A drone stands on two legs, one a side, each leaning outward by 29° from the vertical. Crews pull them out for transport. You are designing the leg itself, between the socket at the frame and the foot on the skid.

Distances run up the leg from the skid's axis.
- Foot: two shells with a 20 mm round seat close on it and are bonded. Their floor is at 12 mm. Pegs of 3.8 mm enter from both sides at 23 mm, pointing athwart the craft.
- Socket: 20.05 mm bore, mouth at 272.8 mm, shoulder at 306.8 mm. A 5 mm dowel crosses it fore and aft at 303.8 mm, to stop the leg turning. The mouth clamps on the leg.

The design case is a level hard landing: 123 N straight up at the skid. Keep it light; carbon fibre can't be cut here. Make 1,000 a year.

The landing force acts (272.8 x sin 29°) = 132 mm outboard of the socket's mouth, a moment of 16.2 N m. A 20 mm tube with a 1.5 mm wall has a section modulus of 375 mm³, so it sees 43 MPa. I choose phenolic laminate tube for its mass; it breaks at roughly 80 MPa, so hard landings must be tested.

The tube is sawn to 294.3 mm. Its top stands on the socket's shoulder and its foot stays 0.5 mm off the floor, where the pegs place it.

A 5.1 mm notch in the top end straddles the dowel. It is cut about 1 mm deeper than the dowel reaches, so the shoulder takes the landing and the dowel only stops rotation. With an open notch, the leg simply pulls out.

The 4 mm peg hole runs at right angles to the notch.

The model, in CadQuery:

```python
"""Leg."""

import math
import cadquery as cq

ARM_D = 30
ARM_Z = 316
SADDLE_T = 0.8
END_GAP = 0.5  # the sawn foot stays clear of the shells' floor, so that the pegs alone place it there
KEY_D = 4
PLATE_T = 2
BAY_H = ARM_D + 2 * SADDLE_T
FLOOR_Z = ARM_Z - BAY_H / 2
BELLY_Z = FLOOR_Z - PLATE_T
LEG_D = 20
LEG_LEAN = 29
SKID_Z = 11.5
GEAR_WALL = 1.5
TEE_KEY = 23
LEG_RUN = (BELLY_Z - SKID_Z) / math.cos(math.radians(LEG_LEAN))
LEG_FOOT = 12
LEG_STOP = 21
LEG_PIN_D = 5
LEG_NOTCH = 4
NOTCH_PLAY = 0.1


def tube(d, wall, start, end):
    """A tube along x."""
    return (
        cq.Workplane("YZ")
        .workplane(offset=start)
        .circle(d / 2)
        .circle(d / 2 - wall)
        .extrude(end - start)
    )


leg = tube(LEG_D, GEAR_WALL, LEG_FOOT + END_GAP, LEG_RUN - LEG_STOP)

notch_l = LEG_STOP + LEG_NOTCH
notch_w = LEG_PIN_D + NOTCH_PLAY
notch = (  # straddles the socket's dowel
    cq.Workplane("XY")
    .center(LEG_RUN - notch_l / 2, 0)
    .slot2D(notch_l + notch_w, notch_w)
    .extrude(LEG_D, both=True)
)
key = cq.Workplane("XZ").center(TEE_KEY, 0).circle(KEY_D / 2).extrude(LEG_D / 2 + 1, both=True)

result = leg.cut(notch).cut(key)
```
